Please close the front of the chassis below the deck, so that grass and stones can't reach the gearmotors. Measure back from the front edge of the chassis sides and down from the deck's top.

The sides' inner faces are 346 mm apart. Their lower edge runs from 0 back, 54 down to 109 back, 150 down. Each side has three holes for M6 bolts put in from outside: 105 back and 24 down, 55 and 75, 100 and 102. The deck's front lip hangs to 32 down, with its front face 3.5 mm back. The gearboxes begin 120 mm back, reach 144 mm down and leave no room for a spanner. The wheels can push the machine into an obstacle with about 400 N. It works outdoors in wet grass. We need 10 a year.

The part has to deflect what it meets and tie the two chassis sides together, so I make it a shallow folded tray. It is 3 mm 5052, laser-cut and folded to 4 mm inside radii, which needs no tooling and stands wet grass uncoated.

The main web slopes down and back at 40 degrees, close to the line of the sides' lower edge, so grass slides under. A web 14 mm shorter would end 136 mm down and leave the lowest 8 mm of the gearboxes open to stones from the front, so this one ends 109 mm back and 145 mm down, below the gearboxes and still clear in front of them. Its side flanges lie flat against the chassis and end 117 mm back, 3 mm short of the gearboxes. They carry six 8.7 mm holes for M6 clinch nuts, because the bolts come from outside and nobody can hold a nut inside.

The front edge turns up into a face that reaches from 54 to 12 mm below the deck's top. At 3 mm thick it leaves 0.5 mm to the deck's lip. It is also 0.5 mm short of each chassis side.

The model, in build123d:

```python
"""Nose plate. y runs back and z up; y = 0 lies 19 mm behind the front edge of the chassis sides, z = 0 is the deck's top."""

from build123d import *

CHASSIS_T = 4
CHASSIS_X = 177
CHASSIS_FRONT = -19
NOSE_T, NOSE_R, NOSE_EDGE, NOSE_KNEE = 3, 4, -12, (CHASSIS_FRONT, -54)  # the nose plate's face stands between the chassis sides
NOSE_ANGLE, NOSE_LENGTH = 40, 134  # the web ends just below the gearboxes
FRONT_BOLTS = [(86, -24), (36, -75), (81, -102)]
CLINCH = {5: (6.4, 8.7, 2), 6: (8.7, 11, 4)}  # hole, body diameter, body height
X, Y, Z = Vector(1, 0, 0), Vector(0, 1, 0), Vector(0, 0, 1)
CUT = Mode.SUBTRACT


def at(point, way=Z, x_dir=None):
    """A place at point whose z axis points along way."""
    way = Vector(way).normalized()
    return Plane(point, x_dir=x_dir or (X if abs(way.X) < 0.5 else Z), z_dir=way).location


def across(y):
    """An upright plane at y for sketches in x and z; it extrudes toward -y."""
    return Plane.XZ.offset(-y)


def outline(plane, points):
    """A closed sketch through (u, v) or (u, v, corner radius)."""
    with BuildSketch(plane) as sketch:
        Polygon(*[p[:2] for p in points], align=None)
        for u, v, radius in [p for p in points if len(p) > 2 and p[2]]:
            fillet(sketch.vertices().sort_by_distance((u, v, 0))[0], radius)
    return sketch.sketch


def folded(plane, points, t, r):
    """The section of a folded sheet: points follow one face, the metal lies to their right, r is the inside radius."""
    path = [Vector(p) for p in points]
    ways = [(b - a).normalized() for a, b in zip(path, path[1:])]
    near, far = [], []
    for p, before, after in zip(path, [ways[0], *ways], [*ways, ways[-1]]):
        q = p + (before + after).cross(Z) * (t / (1 + before.dot(after)))
        turn = before.cross(after).Z
        radii = (0, 0) if abs(turn) < 1e-6 else (r, r + t) if turn > 0 else (r + t, r)
        near.append((p.X, p.Y, radii[0]))
        far.append((q.X, q.Y, radii[1]))
    return outline(plane, near + far[::-1])


x, bend = CHASSIS_X - CHASSIS_T, NOSE_T + NOSE_R + 1
down = Y.rotate(Axis.X, -NOSE_ANGLE)
web = Plane(at(Vector(0, *NOSE_KNEE) + down * bend, down))
foot = NOSE_KNEE[1] + NOSE_R
edge = [web.from_local_coords((0, -bend, s)) for s in (0, NOSE_LENGTH)]
with BuildPart() as plate:
    extrude(folded(web, [(-x, -bend), (-x, 0), (x, 0), (x, -bend)], NOSE_T, NOSE_R), NOSE_LENGTH)
    for side in (-x, x - NOSE_T):
        extrude(outline(Plane.YZ.offset(side), [*[(p.Y, p.Z) for p in edge], (98, -120, 8), (98, -12, 6), (70, -12, 20), (4, -46, 6)]), NOSE_T)
    extrude(folded(Plane.YZ, [(web.origin.Y, web.origin.Z), NOSE_KNEE, (CHASSIS_FRONT, foot)], NOSE_T, NOSE_R), x - bend, both=True)
    extrude(outline(across(CHASSIS_FRONT), [(0.5 - x, foot), (x - 0.5, foot), (x - 0.5, NOSE_EDGE), (0.5 - x, NOSE_EDGE)]), -NOSE_T)
    with BuildSketch(Plane.YZ):
        with Locations(*FRONT_BOLTS):
            Circle(CLINCH[6][0] / 2)
    extrude(amount=x, both=True, mode=CUT)

result = plate.part
```
